A walking toy dinosaur has a fixed, hollow tail, split on the toy's middle plane. This is its left side, armoured and spiked to match the body. 100,000 a year.

Datum: centre of the body's rear opening, on the outer face. x rearward, y up, in mm.

- Body: split on the same plane, its left half put on sideways over the closed tail. A 2 mm wall, its normal falling 26.5° rearward. Oval opening, half depth 14.6, half width 13.4, with a side notch 4.3 wide reaching 14.8 from the middle plane.
- Right side: spigots 4.7 across and 1.5 high, with 1.8 holes, at (1.5, -9.8) and (57.5, -13.1). Pins 1.6 across, 2 long, at (22.3, -1.5), (36.5, -22.3) and (71.3, -13).
- Switch astride the middle plane: 8.5 × 3.7 × 3.5, base centred at (11.1, -16.1). Its 2 × 1.5 lever points down and 17° forward, and slides 2. Three pins, 2.5 apart, rise 3.2 from its base, and two 0.8 leads run from them into the body.
- Reach: 110 behind the datum at most.
- Load: 67 N pull rearward; drops from 850 mm.

The tail must hold in a plain opening and close over a switch, so it grips the body's wall as the body is shut. A flange lies inside the wall and the tail's skin outside it, 2.4 mm apart for the 2 mm wall. A 4 mm key in the notch stops it twisting.

ABS takes drops and gives a good visible surface. It is injection moulded, parted on the middle plane, with the gate on the hidden flange. Discs, spikes and bands all pull sideways. The skin is about 2 mm thick, 1.2 mm under the bands, and the larger spikes and the discs are cored so that they don't sink.

The right side has the spigots, so this one has 5.0 mm sockets for them and wells for tapping screws, whose heads bear 2.8 mm from the seam. Sockets of 1.7 mm take the pins. Ribs form half of the switch's pocket, and a slot 5 mm long leaves the lever 0.5 mm spare at each end of its travel. The pocket's two side cores reach 7.5 mm from the seam, where the tail's underside curves in. With square ends they would leave only about 0.5 mm of skin at their lower edge, and about 0.2 mm where the front core's corner lies beside the first band. So the lower edge of each core's end has a 3 mm bevel, which leaves at least 1.2 mm, beside the band too, and doesn't touch the switch's seat.

CAD program (build123d, mm):

```python
"""Left tail half. X rearward, Y up, Z out to the left from the middle plane; the brief's datum lies at (35.5, 53.5, 0)."""

import functools
import math
from bisect import bisect
from itertools import accumulate
from build123d import *

LEFT = 1
DRAFT = 1.5  # outer walls, degrees
RIB_DRAFT = 0.7  # ribs, bosses and bores, degrees
WALL = 1.5
RIB = 1.2
C = "corner"  # marks a sharp point of an outline


def sharp(*points):
    return [(*p, C) for p in points]


CREST_REACH = 9
CREST_HIGH = 0.5
CREST_FULL = 0.8
TAIL_ROWS = 36
SHELL, GROOVE = 2, 0.8  # wall under the armour plates; depth of the bands between them
TAIL_ROOT, TAIL_SLOPE = (35.5, 53.5), 26.5
TAIL = [(25.5, 39.5, 40.5, 69.5, 15.3, 2.3, 2.3), (33, 35.5, 47, 65, 15.3, 2.3, 2.3), (45, 31.5, 57, 56.5, 14, 2.3, 2.1), (62, 28, 69, 49, 11.8, 2.3, 2.1),
        (80, 28, 82, 45.5, 9.6, 2.2, 2.1), (95, 31.5, 93, 45.5, 7.5, 2.2, 2.1), (109, 38, 105.5, 47.5, 5.6, 2.1, 2.1),
        (119, 45, 116, 50.5, 3.4, 2, 2), (123, 49.3, 121.3, 52.3, 1.7, 2, 2), (123.7, 51, 123, 52.2, 0.7, 2, 2)]
TAIL_BANDS = [[(54.5, 61, C), (54, 50.5), (50.7, 45.3), (41, 39.5), (34, 33, C), (38, 31, C), (44.5, 38), (53, 43), (57.5, 49), (58.5, 59, C)],
              [(72, 51, C), (71, 41.8), (67, 37.4), (60, 33), (53, 27, C), (58, 26, C), (63.5, 31.8), (70, 35.3), (74.6, 40.5), (75.8, 50, C)],
              [(89.5, 48, C), (90, 39), (87, 34.5), (82, 26, C), (86.5, 26, C), (90.3, 33.3), (93.7, 38.2), (93.5, 48, C)]]
TAIL_CRESTS = [(52, 60.7), (69, 49), (87, 45.2)]
TAIL_DISCS = [((45.6, 51.2), 12.5, 18.9), ((64.3, 42.7), 9, 15.1), ((82.6, 38.7), 9, 11.6), ((107.4, 43.3), 6.3, 6.7)]
TAIL_SPIKES = [((45.5, 62), (54.5, 66), 9), ((62, 49.8), (69.6, 56), 9), ((79, 43.5), (84.6, 51.3), 8.5), ((98, 43.8), (101, 50.8), 7), ((112.3, 47.5), (113.7, 52.3), 4.5)]
PILOT_D = 1.8
CLEAR_D = 2.6
WELL_D = 4.8
BOSS_D = 4.8
TUBE_D = 6.9
SPIGOT, SEAT = 1.5, 2.8  # a boss stands so far into the other half; the screw's head bears so far from the seam
TAIL_SCREWS = [((37, 43.7), 10), ((93, 40.4), 4.5)]
SEAM_PIN_D, SEAM_PIN_L, SEAM_PLAY, SEAM_BOSS_D = 1.6, 2, 0.1, 3.6
TAIL_PINS = [(57.8, 52), (72, 31.2), (106.8, 40.5)]
SWITCH_AT, SWITCH_WAY = (46.6, 37.4), -107
ROOT_HOLE, ROOT_FLANGE, ROOT_WALL = (14.6, 13.4), (1, 2.5), 1.3  # half depth and half width of the opening, and what the flange adds to each
ROOT_KEY_HALF, ROOT_KEY_TOP = 2, 14.6  # keeps the tail from twisting
SWITCH_L = 8.5
SWITCH_W = 3.7
SWITCH_H = 3.5


def tan(degrees):
    return math.tan(math.radians(degrees))


def evenly(rows, count):
    """Rows at even steps, on curves that pass through the given ones and never overshoot them."""
    steps = [max(math.dist(a[:2], b[:2]), math.dist(a[2:4], b[2:4]), abs(a[4] - b[4])) for a, b in zip(rows, rows[1:])]
    rates = [[(v - u) / h for u, v in zip(a, b)] for a, b, h in zip(rows, rows[1:], steps)]
    slopes = [rates[0], *([2 * p * q / (p + q) if p * q > 0 else 0 for p, q in zip(a, b)] for a, b in zip(rates, rates[1:])), rates[-1]]
    out = []
    for i in range(count):
        s, k = i * sum(steps) / (count - 1), 0
        while k < len(steps) - 1 and s > steps[k]:
            s, k = s - steps[k], k + 1
        t, h = s / steps[k], steps[k]
        out.append([(1 + 2 * t) * (1 - t) ** 2 * a + t * (1 - t) ** 2 * h * p + t * t * (3 - 2 * t) * b + t * t * (t - 1) * h * q
                    for a, b, p, q in zip(rows[k], rows[k + 1], slopes[k], slopes[k + 1])])
    return out


def arch(row, lean, sink, skew):
    """Points at even steps on one section, from its first foot over the crown to its second; skew tilts the section."""
    a, b, high = Vector(*row[:2]), Vector(*row[2:4]), row[4] + sink
    half, way, fine = (b - a).length / 2, (b - a).normalized(), []
    for k in range(201):
        c, s = math.cos(k * math.pi / 200), math.sin(k * math.pi / 200) if 0 < k < 200 else 0
        power = 2 / (row[5] if c > 0 else row[-1])
        across = (half - min(lean * high, half / 2) * s**power) * math.copysign(abs(c) ** power, -c)
        fine.append((a + b) / 2 + way * across + Vector(0, 0, high * s**power - sink) + skew * high * s**power)
    run = [0, *accumulate((q - p).length for p, q in zip(fine, fine[1:]))]
    spots = [(bisect(run, s := run[-1] * k / 14) - 1, s) for k in range(1, 14)]
    points = [fine[0], *(fine[i] + (fine[i + 1] - fine[i]) * ((s - run[i]) / (run[i + 1] - run[i])) for i, s in spots), fine[-1]]
    return points, [(way * lean + (Vector(0, 0, 1) + skew) * up).normalized() * (run[-1] / 14) for up in (1, -1)]


def sculpt(rows, inset=0, count=20, ends=(0, 0), sink=0.5, crests=()):
    """A smooth half body on the XY plane, lofted through arches. A row is one foot (x, y), the other foot (x, y), the height,
    and how full the arch is at each foot (2: an ellipse, 6: nearly square). inset gives the body so far inside; ends leaves rows off;
    near a crest, a point of the back, the arches grow broad shoulders."""
    rows, wires = evenly(rows, count), []
    for k in range(ends[0], count - ends[1]):
        row, before, after = list(rows[k]), rows[max(k - 1, 0)], rows[min(k + 1, count - 1)]
        way = (Vector(*row[2:4]) - Vector(*row[:2])).normalized()
        moves = [Vector(after[i] - before[i], after[i + 1] - before[i + 1]) for i in (0, 2)]
        steep = [min(m.length / max(m.cross(way).length, 1e-6), 2.5) for m in moves]
        row[:4] = *tuple(Vector(*row[:2]) + way * inset * steep[0])[:2], *tuple(Vector(*row[2:4]) - way * inset * steep[1])[:2]
        row[4] -= inset * min(math.hypot(1, 2 * (after[4] - before[4]) / (moves[0] + moves[1]).cross(way).length), 2.5)
        swell = max([0, *(1 - (math.dist(row[2:4], crest) / CREST_REACH) ** 2 for crest in crests)]) ** 2
        row[4], row[-1] = row[4] + CREST_HIGH * swell, row[-1] + CREST_FULL * swell
        onward = (moves[0] + moves[1] - way * (moves[0] + moves[1]).dot(way)).normalized()
        points, tangents = arch(row, tan(DRAFT + 0.5) * max(steep), sink, onward * tan(1) * ((k == ends[0]) - (k == count - ends[1] - 1)))
        wires.append(Wire([Edge.make_spline(points, tangents, parameters=list(range(15)), scale=False), Edge.make_line(points[-1], points[0])]))
    return Solid.make_loft(wires)


def contour(points, z=0, inset=0):
    """A closed outline through points, smooth except at corners, drawn in by inset."""
    flat = [Vector(p[0], p[1], z) for p in points]
    turn = math.copysign(1, sum(a.cross(b).Z for a, b in zip(flat, flat[1:] + flat[:1])))
    normals = [Vector(0, 0, turn).cross(b - a).normalized() for a, b in zip(flat, flat[1:] + flat[:1])]
    moved = [p + (m + n) * (inset / (1 + m.dot(n)) if q[-1] == C else inset / (m + n).length)
             for p, q, m, n in zip(flat, points, normals[-1:] + normals, normals)]
    count, corners = len(flat), [k for k, p in enumerate(points) if p[-1] == C]
    steps = lambda ks: [0, *accumulate((flat[a % count] - flat[b % count]).length for a, b in zip(ks, ks[1:]))]
    if not corners:
        return Wire([Edge.make_spline(moved, periodic=True, parameters=steps(range(count + 1)))])
    runs = [range(a, b + 1) for a, b in zip(corners, corners[1:] + [corners[0] + count])]
    return Wire([Edge.make_line(*(moved[k % count] for k in ks)) if len(ks) == 2
                 else Edge.make_spline([moved[k % count] for k in ks], parameters=steps(ks)) for ks in runs])


def pad(points, *levels, ruled=True):
    """A solid through one outline at several (z, inset) levels."""
    return Solid.make_loft([contour(points, z, inset) for z, inset in levels], ruled)


def prism(points, z0, z1, draft=RIB_DRAFT, inset=0):
    """An outline at z0, carried to z1 and narrowing on the way."""
    return pad(points, (z0, inset), (z1, inset + abs(z1 - z0) * tan(draft)))


def block(x0, y0, x1, y1, z0, z1, draft=RIB_DRAFT):
    return prism(sharp((x0, y0), (x1, y0), (x1, y1), (x0, y1)), z0, z1, draft)


def lathe(profile, plane=Plane.XY):
    """A round solid from (radius, height) points, about the plane's normal."""
    outline = Wire.make_polygon([(r, 0, z) for r, z in profile])
    return plane.location * Solid.revolve(Face(outline), 360, Axis.Z)


def turned(at, *steps):
    """A solid about Z at a point, from (diameter, z) steps."""
    return lathe([(0, steps[0][1]), *((d / 2, z) for d, z in steps), (0, steps[-1][1])], Plane((*at, 0)))


def post(at, d, z0, z1, draft=RIB_DRAFT):
    """A round post of diameter d at z0, narrowing toward z1 (or widening, with a negative draft)."""
    return turned(at, (d, z0), (d - 2 * abs(z1 - z0) * tan(draft), z1))


def lying(a, b):
    """The plane at a whose normal points to b, both in the parting plane."""
    return Plane((*a, 0), x_dir=(0, 0, -1), z_dir=(b[0] - a[0], b[1] - a[1], 0))


def spike(root, tip, d):
    """A horn in the parting plane: d across at its root, with a rounded point."""
    length, r = math.dist(root, tip), d / 2
    side = Edge.make_three_point_arc((r, 0, 0), (r * 0.62 + 0.35, 0, length / 2), (0.75, 0, length - 0.5))
    point = Edge.make_three_point_arc((0.75, 0, length - 0.5), (0.45, 0, length - 0.13), (0, 0, length))
    outline = Wire([Edge.make_line((0, 0, 0), (r, 0, 0)), side, point, Edge.make_line((0, 0, length), (0, 0, 0))])
    return lying(root, tip).location * Solid.revolve(Face(outline), 360, Axis.Z)


def hollow(root, tip, d):
    """The core of a horn, open to the room under its root."""
    return lathe([(0, -3), (d / 2 - 1.9, -3), (d / 2 - 2.1, 0), (0.8, math.dist(root, tip) * 0.45), (0, math.dist(root, tip) * 0.5)], lying(root, tip))


def below(z=0):
    """All that lies under a parting plane."""
    return Solid.make_box(600, 600, 100, Plane((-300, -300, z - 100)))


def handed(part, side):
    return part if side == LEFT else part.mirror(Plane.XY)


ROOT = Location((*TAIL_ROOT, 0), -TAIL_SLOPE)  # X into the tail


def stud(at, d, top, foot):
    """A round stud that flares into the skin."""
    return turned(at, (1.24 * d + 2 * (top - foot) * tan(1), foot), (1.24 * d, top - 0.4 * d), (d, top - 0.4), (d - 0.8, top))


@functools.cache
def tail_skin():
    core = sculpt(TAIL, GROOVE, 30, ends=(0, 4), sink=1)
    with BuildPart() as skin:
        add(sculpt(TAIL, count=TAIL_ROWS, crests=TAIL_CRESTS))
        add([prism(band, 2, 20, -2) - core for band in TAIL_BANDS], mode=Mode.SUBTRACT)
        add([stud(at, d, top, -0.3) for at, d, top in TAIL_DISCS])
        add([spike(*horn) for horn in TAIL_SPIKES])
        add([ROOT * block(-30, -40, 0.2, 40, -2, 40, -RIB_DRAFT), below()], mode=Mode.SUBTRACT)
    return skin.part


def lengthwise(rows, y=0, inset=0, **how):
    """A body that is symmetric about a line along X, from rows of x, half width, height and fullness."""
    return sculpt([(x, y - half, x, y + half, high, n) for x, half, high, n in rows], inset, **how)


def screw_column(at, well):
    """What a half keeps round a screw: a tube for the well, or a boss for the thread."""
    return post(at, TUBE_D if well else BOSS_D, -2, 30, -RIB_DRAFT)


def screw_well(at):
    return turned(at, (BOSS_D + 0.2, -1), (BOSS_D + 0.2, SPIGOT), (CLEAR_D, SPIGOT), (CLEAR_D, SEAT), (WELL_D, SEAT), (WELL_D + 54 * tan(RIB_DRAFT), SEAT + 27))


def pilot(at, mouth, end):
    """A cored hole for a tapping screw, with a lead-in."""
    way = math.copysign(1, end - mouth)
    return turned(at, (CLEAR_D, mouth - way), (CLEAR_D - 0.2, mouth), (PILOT_D, mouth + 0.4 * way), (PILOT_D - 2 * abs(end - mouth) * tan(0.55), end))


def screwed(half, screws, wells):
    """A half with its wells, or with the spigots and pilots that meet them."""
    with BuildPart() as part:
        add(half)
        if wells:
            add([screw_well(at) for at, _ in screws], mode=Mode.SUBTRACT)
        else:
            add([turned(at, (BOSS_D - 0.7, -SPIGOT), (BOSS_D - 0.1, 0.3 - SPIGOT), (BOSS_D - 0.1, 0.5)) for at, _ in screws])
            add([pilot(at, -SPIGOT, depth) for at, depth in screws], mode=Mode.SUBTRACT)
    return part.part


def pinned(half, pins, sockets):
    """A half with the pins that line up its seam, or with their sockets."""
    bore = SEAM_PIN_D + SEAM_PLAY
    with BuildPart() as part:
        add(half)
        if sockets:
            add([turned(at, (bore + 1.2, -0.3), (bore, 0.3), (bore, SEAM_PIN_L + 0.4)) for at in pins], mode=Mode.SUBTRACT)
        else:
            add([turned(at, (SEAM_PIN_D - 0.6, -SEAM_PIN_L), (SEAM_PIN_D, 0.6 - SEAM_PIN_L), (SEAM_PIN_D, 0.5)) for at in pins])
    return part.part


def root_arch(grow, x0, x1, sink=1.2):
    """The section of the tail's spigot, grown all round, between two stations."""
    return ROOT * lengthwise([(x, ROOT_HOLE[0] + grow, ROOT_HOLE[1] + grow, 2.5) for x in (x0, x1)], count=2, sink=sink)


def root_flange():
    """Lies behind the body's rear wall. Its rim slopes, to lead the wall into the groove."""
    deep, wide = (half + more for half, more in zip(ROOT_HOLE, ROOT_FLANGE))
    return ROOT * (lengthwise([(x, deep + more, wide + more, 2.5) for x, more in ((-SHELL - 2, 0.2), (-SHELL, -0.2))], count=2, sink=1) & block(-SHELL - 1.6, -20, -SHELL - 0.2, 20, -2, 20))


SWITCH = Location((*SWITCH_AT, 0), SWITCH_WAY + 90)  # X along the lever's travel, Y into the tail
side = LEFT

switch_half, switch_high = SWITCH_L / 2 + 0.1, SWITCH_H + 0.1
with BuildPart() as room:
    add(sculpt(TAIL, SHELL, 30, ends=(0, 4), sink=1.4))
    add([post(at, d - 2.5, -1, top - WALL, 1) for at, d, top in TAIL_DISCS])
    add([hollow(*horn) for horn in TAIL_SPIKES if horn[2] > 8])
    add(ROOT * block(-30, -40, 1.7, 40, -2, 40, -RIB_DRAFT), mode=Mode.SUBTRACT)
    add(root_arch(-0.15 - ROOT_WALL, -6, 2.5, 1.6))
    add([screw_column(at, side == LEFT) for at, _ in TAIL_SCREWS], mode=Mode.SUBTRACT)
    add([post(at, SEAM_BOSS_D, -2, 20, -RIB_DRAFT) for at in TAIL_PINS], mode=Mode.SUBTRACT)
    add(SWITCH * block(-switch_half - RIB, -8, switch_half + RIB, RIB, -2, 16, -RIB_DRAFT), mode=Mode.SUBTRACT)  # switch pocket
    add([SWITCH * block(x0, -switch_high, x1, 0.05, -1.8, 7.5, 0.55) for x0, x1 in ((-switch_half, -RIB / 2), (RIB / 2, switch_half))])
    add(SWITCH * Solid.make_loft([contour(sharp((-5, -5), (5, -5), (5, y), (-5, y)), z) for y, z in ((-switch_high, 8 - switch_high), (0, 8))], True),
        mode=Mode.SUBTRACT)  # a 3 mm bevel on the ends of these two cores, where the skin curves in
    add(SWITCH * block(-1, -switch_high, 1, 0.05, -1.8, SWITCH_W / 2 + 0.1, RIB_DRAFT))
    add(SWITCH * block(-3.3, -1, 3.3, 3, -1.7, 0.8))
with BuildPart() as half:
    add(tail_skin())
    add(root_arch(-0.15, -SHELL - 1, 1))
    add(root_flange())
    add(ROOT * block(-SHELL - 0.6, -ROOT_KEY_HALF, 0.8, ROOT_KEY_HALF, 12.5, ROOT_KEY_TOP))
    add([room.part, below()], mode=Mode.SUBTRACT)
    add(SWITCH * block(-2.5, -9, 2.5, -2, -1, 1.1, 0), mode=Mode.SUBTRACT)  # slot for the switch's lever

result = handed(pinned(screwed(half.part, TAIL_SCREWS, side == LEFT), TAIL_PINS, side == LEFT), side)
```
